Each rubber track has a rear idler on a sliding fork. Design the member that guides this fork and takes the track's tension into the hull. Datum: the member's axis, x forward from the front bracket's centre.

The hull's two brackets, 12.7 mm thick, stand at x = 0 and −440 and cradle a 63.5 mm square. The fork's stem is a 50.8 mm square tube; its front end lies between x = −355 and −295 over 60 mm of adjustment. A pack of disc springs, 50 mm in diameter, lies between x = −197 and 16 and pushes on a plate at the front end. Behind it sits the tension screw's head, 38 mm in diameter. A 10 mm pin must go into this head from the side at x = −265, and stop it from turning; in recoil the head moves forward by 33 mm.

At peak drive torque the idler pushes forward with 13 kN. Mud and water get in. 80 a year.

The fork needs a square guide, and stock receiver tube already is one. I take 63.5 mm tube with a 5.9 mm wall in S235: its 51.7 mm bore leaves 0.9 mm of play round the stem, with no machining inside. It has to be free of a weld seam in the bore.

It is sawn to 503 mm, from x = −487 to 16. With the fork right out, 132 mm of its stem is still guided. The front end is square, for the plate that takes the springs.

A window of 120 × 40 mm is milled through both sides, from x = −322 to −202. It gives access to the lock pin, leaves room for the pin to travel forward in recoil, and its edge stops the pin when the screw tries to turn.

The window leaves about 840 mm² of section. Even if all 13 kN passed there, the stress would be about 16 MPa.

The window alone doesn't drain the beam. The floor lies 6 mm below the window's lower edge, so water would stand round the springs, and mud plugs the only other way out, the gap round the stem. A 12 mm hole is therefore drilled through the floor at x = −235, between stem and springs. That leaves about 770 mm² there, and 17 MPa.

The model, in build123d:

```python
"""Track beam. Here x = 0 lies 68 mm ahead of the front bracket's centre."""

from build123d import *

BEAM, BEAM_WALL, BEAM_REAR, BEAM_FRONT = 63.5, 5.9, -555, -52
BEAM_WINDOW = (-390, -270, 40)
BEAM_DRAIN = (-303, 12)  # x and diameter


def box_section(width, height, wall):
    with BuildSketch() as section:
        RectangleRounded(width, height, wall + 2)
        RectangleRounded(width - 2 * wall, height - 2 * wall, 2, mode=Mode.SUBTRACT)
    return section.sketch


rear, front, height = BEAM_WINDOW
with BuildPart() as beam:
    extrude(Plane.YZ.offset(BEAM_REAR) * box_section(BEAM, BEAM, BEAM_WALL), BEAM_FRONT - BEAM_REAR)
    with BuildSketch(Plane.XZ):
        with Locations(((rear + front) / 2, 0)):
            RectangleRounded(front - rear, height, 8)
    extrude(amount=BEAM, both=True, mode=Mode.SUBTRACT)
    with Locations((BEAM_DRAIN[0], 0, 0)):
        Cylinder(BEAM_DRAIN[1] / 2, BEAM, align=(Align.CENTER, Align.CENTER, Align.MAX), mode=Mode.SUBTRACT)  # from the axis down, through the floor only

result = beam.part
```
